Each wing of a drone is drawn against the pod by a hand-turned M5 stud. Inside the wing, something must receive that stud.

- Datum: the inboard face of the wing's root rib, which is 4 mm plywood. This face is pulled flat against the pod.
- The stud arrives square through that face and reaches 9 mm beyond it.
- Pull: up to 1 kN from a firm hand, at every rigging, for years.
- The wing is closed, so the piece can't be reached again.
- Behind the rib there is 10.8 mm of room before the foam.
- The rib's hole can be cut to suit.
- 400 a year.

A stud that pulls inboard wants a shoulder on the far side of the rib, so this is a flanged nut put in from behind. The flange is 20 mm across and 2 thick. Round the 9 mm neck it bears on about 250 mm² of plywood, so 1 kN presses with 4 MPa, and the glue only has to stop it turning and to hold it against the push of a stud being started.

The neck reaches 3.8 mm into the 4 mm rib. It therefore stays 0.2 mm below the face, and the rib, not the nut, meets the pod.

The whole piece is 10 mm long, threaded M5 right through. The stud engages nearly 9 mm, well over one and a half diameters, which suits repeated use in aluminium.

6061-T6 is light and turns well. The piece is finished in one chucking from the bar, with a 0.4 mm chamfer to lead it into the rib, then anodised.

The part in build123d (millimetres):

```python
"""Root lock. z runs outboard, into the wing, from the neck's end, which lies 0.2 mm outboard of the rib's inboard face."""

from build123d import *

FRAME_T = 4
LOCK_D = 9
LOCK_L = 10
LOCK_FLANGE = 20
LOCK_FLANGE_T = 2


def turned(*profile):
    """A round piece along z from its profile: radius, z."""
    with BuildPart() as part:
        with BuildSketch(Plane.XZ):
            Polygon(*profile, align=None)
        revolve(axis=Axis.Z)
    return part.part


result = turned((2.5, 0), (LOCK_D / 2 - 0.4, 0), (LOCK_D / 2, 0.4), (LOCK_D / 2, FRAME_T - 0.2), (LOCK_FLANGE / 2, FRAME_T - 0.2), (LOCK_FLANGE / 2, FRAME_T - 0.2 + LOCK_FLANGE_T), (LOCK_D / 2, FRAME_T - 0.2 + LOCK_FLANGE_T), (LOCK_D / 2, LOCK_L), (2.5, LOCK_L))
```
